This cap closes an air cylinder's barrel, guides the rod and bolts to the machine; 40,000 a year. Datum: barrel end, z outward, mm.
- Barrel: bore 50, O-ring 47 x 1.5. Four M8 screws on a 46.5 square, heads 12 x 25.5 seated at z = 5, clamp 9.4 kN each.
- Machine: face at z = 31, 40 through bore that locates over 4, section within 72 square, G1/4 port in one side.
- Rod 20: bush 26 x 20, seal 20 x 26 x 7. A stop lands at z = 57 on diameters 23.6 to 33, with 6.1 kN.
- Piston: a 48 buffer lands at z = -6 with 6.6 kN. Its 25 sleeve, through a seal 25 x 33 x 7, reaches z = 19.
- Needle beside the port: M10x0.5 head, 6 bore for its O-ring, 2.5 seat 16.3 deep. It meters air trapped round the sleeve. A snap ring DIN 7993 B10, in a groove that starts 1 below the cap's side, keeps it from being screwed out.

Air 10 bar, proof 15.

Pockets, boss and port block in one piece at 40,000 a year suit die casting in A380. Cored pockets with 2° draft leave a 2.5 mm rim and a post round each screw. The pocket under port and needle is shallower, to leave metal round them.

The 49.94 mm spigot and the bush seat are turned in one chucking, so rod and barrel share an axis. A 38 mm boss, which ends at z = 57, holds the seal and most of the bush. The seal's groove starts 3.5 mm below the boss face, clear of the landing stop.

Trapped air enters a gallery in the spigot's end, 3.3 mm wide, between walls of about 2 mm to the cushion seal's seat and the O-ring groove. A 2 mm drilling takes it to the needle. The port feeds the central cavity through 8 mm.

Each screw head bears on 56 mm², so 9.4 kN gives 167 MPa. That is about A380's yield, and settling needs a test.

The part in CadQuery (millimetres):

```python
"""End cap."""

from math import cos, radians, sin, sqrt, tan
import cadquery as cq

BORE = 50
BOLT_SQUARE = 46.5
DRILL_ANGLE = 140
EDGE = 0.3  # broken edges
LEAD_ANGLE = 30  # lead-ins for seals
CAP_W, CAP_L, CAP_R = 65, 31, 2
COLLAR_D, COLLAR_L, COLLAR_LEAD = 39.9, 4, 1.6  # ISO 15552 centring collar, 40 d11, behind a lead-in cone
BOSS_D, BOSS_L, BOSS_R = 38, 26, 2
NOSE = CAP_L + BOSS_L
RIM, HUB_D, POST_D, RIB, POCKET_R, DRAFT = 2.5, 41, 18, 4, 2, 2
POCKET_FLOOR, PORT_FLOOR, NEEDLE_FLOOR, FLOOR_R = 3.5, 25, 16.5, 0.8
STOCK = 0.5  # machining stock on the casting's faces
CAST_FACE = CAP_L + STOCK
HEAD_FLOOR, HEAD_HOLE_D, BOLT_HOLE_D = 5, 12.5, 8.5
SPIGOT_D, SPIGOT_L = 49.94, 6
CAP_GROOVE_D, CAP_GROOVE = 47.6, (-3.7, -1.7)  # for an O-ring 47 x 1.5
CUSHION_SEAT_D = 33
CUSHION_SEAT_Z = 2
CAVITY_D, CAVITY_Z = 30, 24
GALLERY_R, GALLERY_W, GALLERY_ARC, GALLERY_FLOOR = 20.15, 3.3, (53, 127), 4  # leads trapped air to the bleed, between walls of 2
SAVER_X, SAVER_INNER_D, SAVER_R, SAVER_FLOOR = (1.5, 13.5), 55.8, 1.2, 4  # cores the port's boss out beside the barrel's seat, where it would cast porous
BUSH_D = 25.98
BUSH_Z = 45
MOUTH_D = 23  # the stop pad lands round it
THROAT_D = 21
GLAND_D, GLAND = 26, (48, 53.5)  # the wiper lies deeper than the stop pad gives
PORT_X, PORT_Z = 7, 15.5
PORT_D = 13.16
PORT_CORE = 11.8
PORT_MOUTH = 14
PORT_TAP, PORT_DEPTH = 16, 18  # 12.5 of full thread above the tap's lead
FEED_D, FEED_DEPTH = 8, 26  # port to cavity
NEEDLE_X, NEEDLE_Z, WELL_MOUTH = -7.5, 9, 10.6
CLIP_GROOVE_D = 10.8
CLIP_GROOVE_W = 0.9
CLIP_DEPTH = 1
NEEDLE_M = 10
NEEDLE_CORE = 9.5
NEEDLE_TAP = 8.75
WELL_DEPTH = 9.5
SEAL_BORE, SEAL_MOUTH, SEAL_DRILL, SEAL_DEPTH = 6, 6.8, 5.8, 15.8  # reamed for the needle's O-ring, below thread and clip
SEAT_D, SEAT_DEPTH, SEAT_THROUGH = 2.5, 16.3, 22
BLEED_D, BLEED_X, BLEED_Y = 2, -9, 18  # gallery to needle


def slope(length, angle):
    return length * tan(radians(angle))


def point(d):
    """Length of a drill's point."""
    return slope(d / 2, 90 - DRILL_ANGLE / 2)


def polar(r, angle):
    return r * cos(radians(angle)), r * sin(radians(angle))


def section(*corners):
    """Half section of a round piece, from (diameter, z) corners."""
    return cq.Workplane("XZ").polyline([(d / 2, z) for d, z in corners]).close()


def band(inner, outer, span):
    """Half section of a groove or plain ring."""
    return section((inner, span[0]), (outer, span[0]), (outer, span[1]), (inner, span[1]))


def side_bore(x, z, *corners):
    """A stepped bore from the cap's +Y side, from (diameter, depth) corners."""
    return (
        cq.Workplane("XY", origin=(x, CAP_W / 2, z))
        .polyline([(d / 2, -depth) for d, depth in corners])
        .close()
        .revolve(360, (0, 0, 0), (0, 1, 0))
    )


def cap_pocket(floor):
    """A cored pocket between hub, rim and two corner posts."""
    post, inside, root = BOLT_SQUARE / 2, CAP_W / 2 - RIM, RIB / sqrt(2)
    outline = (
        cq.Sketch()
        .polygon([(0, root), (post, post + root), (post, inside), (-post, inside), (-post, post + root), (0, root)])
        .circle(HUB_D / 2, mode="s")
        .push([cq.Location((post, post, 0)), cq.Location((-post, post, 0), (0, 0, 1), 180)])
        .circle(POST_D / 2, mode="s")
        .reset()
        .vertices()
        .fillet(POCKET_R)
        .reset()
    )
    return (
        cq.Workplane(cq.Plane(origin=(0, 0, CAST_FACE), xDir=(-1, 0, 0), normal=(0, 0, -1)))
        .placeSketch(outline)
        .extrude(CAST_FACE - floor, taper=DRAFT)
        .faces("<Z")
        .edges()
        .fillet(FLOOR_R)
    )


def cap_cores():
    """What the die leaves hollow in the cap's outer face; the pocket under port and needle is shallower."""
    port_metal = (  # metal round the port
        cq.Workplane("XY", origin=(PORT_X - PORT_D / 2 - RIM, 0, NEEDLE_FLOOR - 1))
        .rect(CAP_W, CAP_W, centered=False)
        .extrude(PORT_FLOOR - NEEDLE_FLOOR + 1, taper=DRAFT)
    )
    cores = cap_pocket(NEEDLE_FLOOR).cut(port_metal)
    pocket = cap_pocket(POCKET_FLOOR)
    for angle in (90, 180, 270):
        cores = cores.union(pocket.rotate((0, 0, 0), (0, 0, 1), angle))
    depth = CAST_FACE - HEAD_FLOOR
    head = cq.Solid.makeCone(HEAD_HOLE_D / 2, HEAD_HOLE_D / 2 + slope(depth, DRAFT), depth)
    heads = (
        cq.Workplane("XY", origin=(0, 0, HEAD_FLOOR))
        .rarray(BOLT_SQUARE, BOLT_SQUARE, 2, 2)
        .eachpoint(lambda loc: head.moved(loc), useLocalCoordinates=True)
    )
    return cores.union(heads)


def inner_core(outline, mouth, floor):
    """A pocket cored from the barrel's side."""
    return (
        cq.Workplane("XY", origin=(0, 0, mouth - STOCK))
        .placeSketch(outline)
        .extrude(floor - mouth + STOCK, taper=DRAFT)
        .faces(">Z")
        .edges()
        .fillet(0.5)
    )


def inner_cores():
    """The bleed's gallery in the spigot's end, and the metal saver under the port."""
    start, end = GALLERY_ARC
    middle = (start + end) / 2
    inner, outer = GALLERY_R - GALLERY_W / 2, GALLERY_R + GALLERY_W / 2
    slot = (
        cq.Workplane("XY")
        .moveTo(*polar(outer, start))
        .threePointArc(polar(outer, middle), polar(outer, end))
        .tangentArcPoint(polar(inner, end), relative=False)
        .threePointArc(polar(inner, middle), polar(inner, start))
        .tangentArcPoint(polar(outer, start), relative=False)
        .close()
    )
    gallery = cq.Sketch().face(slot.val())
    saver_l = CAP_W / 2 - CAP_R
    saver = (
        cq.Sketch()
        .push([((SAVER_X[0] + SAVER_X[1]) / 2, saver_l / 2)])
        .rect(SAVER_X[1] - SAVER_X[0], saver_l)
        .reset()
        .circle(SAVER_INNER_D / 2, mode="s")
        .reset()
        .vertices()
        .fillet(SAVER_R)
        .reset()
    )
    return [inner_core(gallery, -SPIGOT_L, GALLERY_FLOOR), inner_core(saver, 0, SAVER_FLOOR)]


CAP_SPIGOT = [(SPIGOT_D - 0.6, -SPIGOT_L), (SPIGOT_D, 0.5 - SPIGOT_L), (SPIGOT_D, 0)]
CAP_COLLAR = [(BOSS_D, CAP_L + COLLAR_L + COLLAR_LEAD), (COLLAR_D, CAP_L + COLLAR_L), (COLLAR_D, CAP_L)]
CAP_CAVITY = [(CUSHION_SEAT_D + 0.6, -SPIGOT_L), (CUSHION_SEAT_D, 0.8 - SPIGOT_L), (CUSHION_SEAT_D, CUSHION_SEAT_Z), (CAVITY_D, CUSHION_SEAT_Z),
              (CAVITY_D, CAVITY_Z), (BUSH_D + 0.7, CAVITY_Z), (BUSH_D, CAVITY_Z + 1), (BUSH_D, BUSH_Z), (THROAT_D, BUSH_Z)]
CAP_MOUTH = [(MOUTH_D + 2 * EDGE, NOSE), (MOUTH_D, NOSE - EDGE), (MOUTH_D, GLAND[0]), (THROAT_D, GLAND[0])]

cap = cq.Workplane("XY").rect(CAP_W, CAP_W).extrude(CAP_L).edges("|Z").fillet(CAP_R)
cap = cap.cut(cap_cores())
boss = cq.Workplane("XY", origin=(0, 0, CAP_L)).circle(BOSS_D / 2).extrude(BOSS_L).edges(">Z").fillet(BOSS_R)
cap = cap.union(boss)
cap = cap.union(section(*CAP_COLLAR, (BOSS_D, CAP_L)).revolve(360, (0, 0, 0), (0, 1, 0)))
cap = cap.union(section((0, -SPIGOT_L), *CAP_SPIGOT, (0, 0)).revolve(360, (0, 0, 0), (0, 1, 0)))
for core in inner_cores():
    cap = cap.cut(core)
for groove in (section((0, -SPIGOT_L), *CAP_CAVITY, *CAP_MOUTH[::-1], (0, NOSE)), band(CAP_GROOVE_D, BORE, CAP_GROOVE), band(0, GLAND_D, GLAND)):
    cap = cap.cut(groove.revolve(360, (0, 0, 0), (0, 1, 0)))
cap = cap.cut(cq.Workplane("XY").rarray(BOLT_SQUARE, BOLT_SQUARE, 2, 2).circle(BOLT_HOLE_D / 2).extrude(HEAD_FLOOR))

port = side_bore(  # air port
    PORT_X, PORT_Z,
    (0, 0),
    (PORT_MOUTH, 0),
    (PORT_D, (PORT_MOUTH - PORT_D) / 2),
    (PORT_D, PORT_TAP),
    (PORT_CORE, PORT_TAP),
    (PORT_CORE, PORT_DEPTH),
    (FEED_D, PORT_DEPTH + point(PORT_CORE) - point(FEED_D)),
    (FEED_D, FEED_DEPTH),
    (0, FEED_DEPTH),
)
needle = side_bore(  # needle valve
    NEEDLE_X, NEEDLE_Z,
    (0, 0),
    (WELL_MOUTH, 0),
    (NEEDLE_M, (WELL_MOUTH - NEEDLE_M) / 2),
    (NEEDLE_M, CLIP_DEPTH),
    (CLIP_GROOVE_D, CLIP_DEPTH),
    (CLIP_GROOVE_D, CLIP_DEPTH + CLIP_GROOVE_W),
    (NEEDLE_M, CLIP_DEPTH + CLIP_GROOVE_W),
    (NEEDLE_M, NEEDLE_TAP),
    (NEEDLE_CORE, NEEDLE_TAP),
    (NEEDLE_CORE, WELL_DEPTH),
    (SEAL_MOUTH, WELL_DEPTH),
    (SEAL_BORE, WELL_DEPTH + (SEAL_MOUTH - SEAL_BORE) / 2 / slope(1, LEAD_ANGLE)),
    (SEAL_BORE, SEAL_DEPTH),
    (SEAL_DRILL, SEAL_DEPTH),
    (SEAL_DRILL, SEAT_DEPTH),
    (SEAT_D, SEAT_DEPTH),
    (SEAT_D, SEAT_THROUGH),
    (0, SEAT_THROUGH),
)
bleed = cq.Workplane("XY").center(BLEED_X, BLEED_Y).circle(BLEED_D / 2).extrude(NEEDLE_Z)

result = cap.cut(port).cut(needle).cut(bleed)
```
